- Holds a part on the end of a shaft with one central M10 bolt, under a lock washer 16.6 mm across. Three places in each barn robot, 900 a year.
- Two places: a gearbox's hollow shaft, 25 mm inside and 35 mm outside, which ends 1 mm beyond the solid shaft in it.
- Third place: a steel bar on a 35 mm shaft with two flats 22 mm apart. The bar's hole follows that shape with 0.1 mm of play all round, and its face stands 0.5 mm beyond the shaft.
- Worst pull, at the third place: 1.85 kN, when the robot reverses with its blade caught and both wheels, 130 mm in radius, grip at their peak of 120 N m each.
- Slurry can reach it.

One washer can serve all three places if it covers the larger opening. The shaped hole in the bar is 35.2 mm at its widest, so the outside diameter is 36 mm. That also covers the full end of the hollow shaft. On the bar, the washer bears mainly beside the flats, from 11 mm off the centre outward.

In each place the washer bridges a small gap over the shaft's end, so the bolt clamps the part and not the shaft. Between the rim of the lock washer and the bore of the hollow shaft it spans 4.2 mm unsupported. A thickness of 5 mm would resist dishing there under the bolt's tension of about 17 kN (stainless, class 70), which far exceeds the 1.85 kN pull.

On the bar, 5 mm is too thin. There the washer is held almost only along two edges 22.2 mm apart, and the bolt's 17 kN bends it across the bore with 57 N m. At a yield point of 210 MPa, 5 mm of 304 gives way at 33 N m. So the washer is 8 mm thick, which carries 86 N m and still leaves a bolt 25 mm long with 14 mm of thread in the shaft.

The bore is 10.5 mm for the M10 bolt. It is laser-cut from 304 sheet and tumbled, and needs no coating to wear through under the lock washer.

The model, in build123d:

```python
"""End washer."""

from build123d import *

END_WASHER = (36, 10.5, 8)


def outline(*corners):
    """A closed outline through (x, y) or (x, y, corner radius)."""
    with BuildSketch(mode=Mode.PRIVATE) as sketch:
        Polygon(*[c[:2] for c in corners], align=None)
        for x, y, r in (c for c in corners if len(c) == 3):
            fillet(sketch.vertices().sort_by_distance((x, y, 0))[0], r)
    face = sketch.sketch.face()
    return Sketch([face if face.normal_at().Z > 0 else -face])


def turned(*profile):
    """Adds a body of revolution about z through the points (diameter, z)."""
    revolve(Plane.XZ * outline(*[(d / 2, *rest) for d, *rest in profile]), Axis.Z)


def make_ring(d, bore, long):
    with BuildPart() as ring:
        turned((bore, 0), (d, 0), (d, long), (bore, long))
    return ring.part


result = make_ring(*END_WASHER)
```
